Four arms of a drone meet at its centre between two flat plates 8 mm apart, and one piece there has to keep them in line and stop them sliding inward. The arms lie at 45°, 135°, 225° and 315°, are 15.5 mm wide with corners of 2 mm radius, and end 15 mm from the centre; each could swing about a bolt 56 mm out, with its motor at 200 mm. An M3 screw stands in each arm 21.6 mm out and must stay free, a battery strap passes 26 mm to the left and right, and thrust goes into the plates, so only sideways load arrives here; 300 are needed a year.

The arms set the thickness, so the key is routed from the same 8 mm sheet as they are: carbon for flight, phenolic laminate for trial fits. It then fills the gap exactly and needs no screw of its own, since the plates shut it in.

Four sockets face the arms. Each is 15.7 mm wide with its floor 14.9 mm from the centre, leaving 0.1 mm at the sides and end so that an arm slides in by hand. The side walls run out to 19.5 mm. That is past the arm's rounded corners, so they touch straight flanks.

If a bolt slackens, the key's play lets an arm swing only about 0.1 × 144 / 39 = 0.4 mm each way at the motor; play at the bolt adds to that. The horns between sockets are about 11 mm wide at their necks and end 21.6 mm from the centre, clear of the strap. Two 7 mm holes pass through just ahead of the middle.

The model, in OpenSCAD:

```openscad
// Centre key.

$fn = 96;
eps = 0.01;

ARM_T = 8;
ARM_ANGLES = [45, 135, 225, 315];
ARM_W = 15.5;
ARM_ROOT_R = 15;
KEY_REACH = 19.5;
KEY_PLAY = 0.1;
KEY_HORN = 3.2;
KEY_R = 1.6;
KEY_HOLES = [[6, 6], [-6, 6]];
KEY_HOLE_D = 7;

function unit(v) = v / norm(v);
function turned(x, y, angle) = [x * cos(angle) - y * sin(angle), x * sin(angle) + y * cos(angle)];

// The arc that rounds corner p, between its neighbours a and b, by radius r
function arc(a, p, b, r) =
    let (
        u = unit(a - p),
        v = unit(b - p),
        half = acos(u * v) / 2,
        centre = p + unit(u + v) * r / sin(half),
        from = p + u * r / tan(half) - centre,
        start = atan2(from.y, from.x),
        sweep = sign(cross(v, u)) * (180 - 2 * half),
        steps = ceil($fn * abs(sweep) / 360)
    )
    [for (i = [0 : steps]) centre + r * [cos(start + sweep * i / steps), sin(start + sweep * i / steps)]];

// A face through the corners [x, y, r], each rounded by its own radius
module profile(corners) {
    n = len(corners);
    spots = [for (c = corners) [c.x, c.y]];
    polygon([
        for (i = [0 : n - 1])
            each arc(spots[(i + n - 1) % n], spots[i], spots[(i + 1) % n], corners[i].z)
    ]);
}

// Four sockets that take the arm roots
side = ARM_W / 2 + KEY_PLAY;
jamb = [
    [ARM_ROOT_R - KEY_PLAY, side, KEY_R],
    [KEY_REACH, side, 0.5],
    [KEY_REACH, side + KEY_HORN, 1]
];
socket = concat([for (i = [2 : -1 : 0]) [jamb[i].x, -jamb[i].y, jamb[i].z]], jamb);

difference() {
    linear_extrude(ARM_T)
        profile([for (angle = ARM_ANGLES) for (c = socket) concat(turned(c.x, c.y, angle), [c.z])]);
    for (spot = KEY_HOLES)
        translate([spot.x, spot.y, -eps])
            cylinder(d = KEY_HOLE_D, h = ARM_T + 2 * eps);
}
```
